- It carries and seals the drive shaft of an SF6 breaker pole, and meets the earthed truck frame. Positions run along the shaft from the pole's axis.
- Pole housing: 52 mm bore from 12 to 70 mm, then a cone to a 90 mm square face at 73 mm. On a 73 mm circle are four M8 inserts (above, below, left, right) for the frame's screws, and four M6 between them.
- Frame face: flat, at 78 mm.
- Inside: two needle bearings, 28 mm outside, at 16 to 32 and 36 to 52 mm; two seals, 32 mm outside, at 53 to 67 mm; a 33 mm press-in ring outside them. The shaft is 22 mm across; a thrust washer, 30 mm outside, bears at 14 mm.
- An 8 mm dowel on the crank, at 20 mm radius, reaches to 20 mm. Working swing: 8 to 113 degrees anticlockwise from upright, seen from outside. Stop it 3 degrees beyond; it is no buffer.
- Loads: 1.5 kN across the shaft at 0; gas up to 0.8 MPa.
- 3,000 yearly.

The seats for bearings and seals are in one piece with the flange, so there is no joint between them to leak or to tilt the shaft. I forge it in aluminium 6061-T6, then turn, mill and drill it. The seats for bearings (27.97 mm) and seals (32 mm) are bored in one chucking, so they line up. The nearer bearing carries 1500 × 44 / 20 = 3.3 kN.

The cartridge is 51.8 mm across. Its groove leaves a 3.5 mm O-ring 2.7 mm of room to the housing's bore, a squeeze of 23%.

The flange is 90 mm square and 5 mm thick. Four countersunk M6 screws hold it, flush under the frame, before the pole is mounted. Gas pushes with 0.8 × 2124 mm² = 1.7 kN, or 0.42 kN a screw. Four 9 mm holes pass the frame's M8 screws.

A curved slot in the inner face, 8.4 mm wide and 6.5 mm deep, takes the dowel. Its ends stop the crank at 5 and 116 degrees.

CAD program (build123d, mm):

```python
"""Shaft flange. Z runs outward along the shaft from the pole's axis; +X is up, and the crank's angles count from it."""

from math import degrees
from build123d import *

def groove(d, floor, z, width):
    return [(d, z), (floor, z), (floor, z + width), (d, z + width)]


CASE = 90
CASE_R = 12
CASE_X = 73
CORD_DEPTH = 2.7
CORD_WIDTH = 4.8
CLOSED, SWING = 8, 105  # closed, the crank stands 3 degrees past dead centre
OVERTRAVEL = 3  # the truck's damper and stops end the swing; the dowel only guards a pole that has no lever on
STOP_R = 20
STOP_D = 8
STOP_SLOT, STOP_DEPTH = 8.4, 6.5  # the dowel is shut in between the floors of its hole and of the slot
STOP_PLAY = degrees((STOP_SLOT - STOP_D) / 2 / STOP_R)
STOP_ARC = (CLOSED - OVERTRAVEL + STOP_PLAY, CLOSED + SWING + OVERTRAVEL - STOP_PLAY)
THRUST_Z = 14
GLAND_Z = 67.5
NEEDLE_D = 28
NEEDLE_Z = (16, 36)
CUP_SEAT = NEEDLE_D - 0.03
SPACER_BORE = 24
SEAL_D = 32
SEAL_Z = 53
FLANGE_T, FLANGE_BORE, FLANGE_PCD = 5, 33, 73
CARTRIDGE_BORE, CARTRIDGE_D, CORD_Z = 52, 51.8, 58  # the bearing cartridge is one piece with the flange
CARTRIDGE_OUT = [(CARTRIDGE_D - 1, THRUST_Z), (CARTRIDGE_D, THRUST_Z + 1), *groove(CARTRIDGE_D, CARTRIDGE_BORE - 2 * CORD_DEPTH, CORD_Z, CORD_WIDTH),
                 (CARTRIDGE_D, CASE_X, 1), (FLANGE_PCD, CASE_X), (FLANGE_PCD, CASE_X + FLANGE_T)]
CARTRIDGE_IN = [(SPACER_BORE, THRUST_Z), (SPACER_BORE, NEEDLE_Z[0]), (CUP_SEAT, NEEDLE_Z[0]), (CUP_SEAT, SEAL_Z - 1), (NEEDLE_D + 0.6, SEAL_Z), (SEAL_D, SEAL_Z),
                (SEAL_D, GLAND_Z - 1.5), (FLANGE_BORE, GLAND_Z), (FLANGE_BORE, CASE_X + FLANGE_T)]
M8_HOLE = 9
M6_HOLE = 7
M6_SINK = 13.5


def outline(rows):
    """A face through the rows' corners, rounded where a row gives a radius."""
    with BuildSketch() as face:
        with BuildLine():
            Polyline(*[row[:2] for row in rows], close=True)
        make_face()
        for u, v, radius in (row for row in rows if len(row) == 3):
            fillet(face.vertices().sort_by_distance((u, v, 0))[0], radius)
    return face.sketch


def section(outside, inside=()):
    """Half section of a turned piece; solid if it has no inside."""
    inside = inside or [(0, outside[0][1]), (0, outside[-1][1])]
    return Plane.XZ * outline([(d / 2, *rest) for d, *rest in [*outside, *inside[::-1]]])


with BuildPart() as flange:
    with BuildSketch(Plane.XY.offset(CASE_X)):
        RectangleRounded(CASE, CASE, CASE_R)
    extrude(amount=FLANGE_T)
    revolve(section(CARTRIDGE_OUT), Axis.Z)
    revolve(section(CARTRIDGE_IN), Axis.Z, mode=Mode.SUBTRACT)
    with Locations((0, 0, CASE_X + FLANGE_T)):
        with PolarLocations(FLANGE_PCD / 2, 4):
            Hole(M8_HOLE / 2)
        with PolarLocations(FLANGE_PCD / 2, 4, 45):
            CounterSinkHole(M6_HOLE / 2, M6_SINK / 2, counter_sink_angle=90)
    with BuildSketch(Plane.XY.offset(THRUST_Z)):
        with BuildLine(mode=Mode.PRIVATE):
            swing = CenterArc((0, 0), STOP_R, STOP_ARC[0], STOP_ARC[1] - STOP_ARC[0])
        SlotArc(swing, STOP_SLOT)  # its ends stop the crank's overtravel
    extrude(amount=STOP_DEPTH, mode=Mode.SUBTRACT)

result = flange.part
```
